Inside a robot's elbow, cables come over a running belt and go down through the driven pulley's hollow shaft. This part keeps the cables off the belt and carries the Ø27 guard pipe, which hangs 115 mm down into the shaft, and a harness bracket. The datum is the elbow axis, at the top of three M4 standoffs that stand on Ø83 at 180° and ±100°, x pointing to the motor at x = 88. The belt runs 9.5 to 18.5 mm below the datum, and its outside lies 31 mm from the centre line at the pulley. Cables rise beside it from y = ±35 outward. Cast walls take over from x = 47. The part goes down into a round opening in the arm, Ø111 about the elbow axis, whose edge surrounds the sheet. The pipe's flange has three M3 holes on Ø37; the bracket has two at x = 30.5 and 38. 300 a year are wanted.

The cables must be fenced off above the belt and on both sides of it. One sheet can do that: 1.9 mm steel, laser cut, folded down at two edges, tapped and zinc plated.

The flat part rests on the three standoffs. An Ø27.5 hole lets the pipe through, and M3 threads round it hold the pipe's flange and the bracket. In 1.9 mm they have nearly four turns, enough for screws that carry only cables.

The two skirts stand 32 mm from the centre line, so the belt has 1 mm at the pulley and more further on. They reach 22 mm down, 3.5 mm past the belt's lower edge. They run from x = 4 to 42, just short of the cast walls. Their outer corners then lie 54 mm from the axis, 1.5 mm inside the arm's opening, so they can't be longer.

The sheet is wider where x is negative, since the side standoffs are there. Each skirt begins 4 mm from that step, so the fold does not tear into the corner.

CAD program (FreeCAD, mm):

```python
"""Elbow partition."""

import math
import FreeCAD as App
import Part
from FreeCAD import Vector

CLEAR = {3: 3.4, 4: 4.5, 5: 5.5, 6: 6.6, 10: 11}
THIN = 1.9


def circle_of(count, diameter, first=0, x=0):
    """Evenly spaced places on a bolt circle."""
    angles = [math.radians(first + 360 * k / count) for k in range(count)]
    return [(x + diameter / 2 * math.cos(a), diameter / 2 * math.sin(a)) for a in angles]


def rounded(corners, origin=Vector(0, 0, 0), x_dir=Vector(1, 0, 0), y_dir=Vector(0, 1, 0)):
    """A polygon from (x, y) or (x, y, radius) corners."""
    points = [origin + x_dir * c[0] + y_dir * c[1] for c in corners]
    bends = []  # each a sharp point, or an arc's start, middle and end
    for i, corner in enumerate(corners):
        p = points[i]
        if len(corner) == 2:
            bends.append([p])
            continue
        radius = corner[2]
        u = (points[i - 1] - p).normalize()
        v = (points[(i + 1) % len(points)] - p).normalize()
        half = u.getAngle(v) / 2
        start = p + u * (radius / math.tan(half))
        middle = p + (u + v).normalize() * (radius / math.sin(half) - radius)
        end = p + v * (radius / math.tan(half))
        bends.append([start, middle, end])
    edges = []
    for i, bend in enumerate(bends):
        edges.append(Part.LineSegment(bends[i - 1][-1], bend[0]).toShape())
        if len(bend) == 3:
            edges.append(Part.Arc(*bend).toShape())
    return Part.Face(Part.Wire(edges))


def mirrored(half):
    return [*half, *[(x, -y, *radius) for x, y, *radius in half[::-1]]]


def post(d, z0, z1, spots=((0, 0),)):
    """Round posts or bores from z0 to z1."""
    return [Part.makeCylinder(d / 2, z1 - z0, Vector(x, y, z0)) for x, y in spots]


post_circle = 83
pipe = 27
pipe_bore = 24
sheet = THIN  # of the partition
post_spots = [circle_of(1, post_circle, angle)[0] for angle in (-100, 100, 180)]
pipe_spots = circle_of(3, pipe + 10, 60)

SKIRT_X, SKIRT_HALF, SKIRT_DEPTH, SKIRT_ROOT = (4, 42), 32, 22, 29  # the elbow partition is folded down on each side of the belt
ELBOW_PARTITION = [(SKIRT_X[1], SKIRT_ROOT), (0, SKIRT_ROOT), (0, 49, 4), (-15, 49, 8), (-50, 10, 12)]  # half of it
BRACKET_SCREWS = (18.5, 26)

# The harness bracket's leg stands at the pipe's mouth.
bracket_spots = [(pipe_bore / 2 + x, 0) for x in BRACKET_SCREWS]

plate = rounded(mirrored(ELBOW_PARTITION)).extrude(Vector(0, 0, sheet))

skirt = [(SKIRT_ROOT, 0), (SKIRT_HALF, 0, THIN), (SKIRT_HALF, -SKIRT_DEPTH), (SKIRT_HALF + THIN, -SKIRT_DEPTH), (SKIRT_HALF + THIN, THIN, 2 * THIN), (SKIRT_ROOT, THIN)]
profile = rounded(skirt, Vector(SKIRT_X[0], 0, 0), Vector(0, 1, 0), Vector(0, 0, 1))
fold = profile.extrude(Vector(SKIRT_X[1] - SKIRT_X[0], 0, 0))
part = plate.multiFuse([fold, fold.mirror(Vector(0, 0, 0), Vector(0, 1, 0))]).removeSplitter()

# a tapped hole is drawn at its major diameter
holes = [
    *post(pipe + 0.5, 0, sheet),
    *post(CLEAR[4], 0, sheet, post_spots),
    *post(3, 0, sheet, [*pipe_spots, *bracket_spots]),
]
result = part.cut(holes).removeSplitter()
Part.show(result)
```
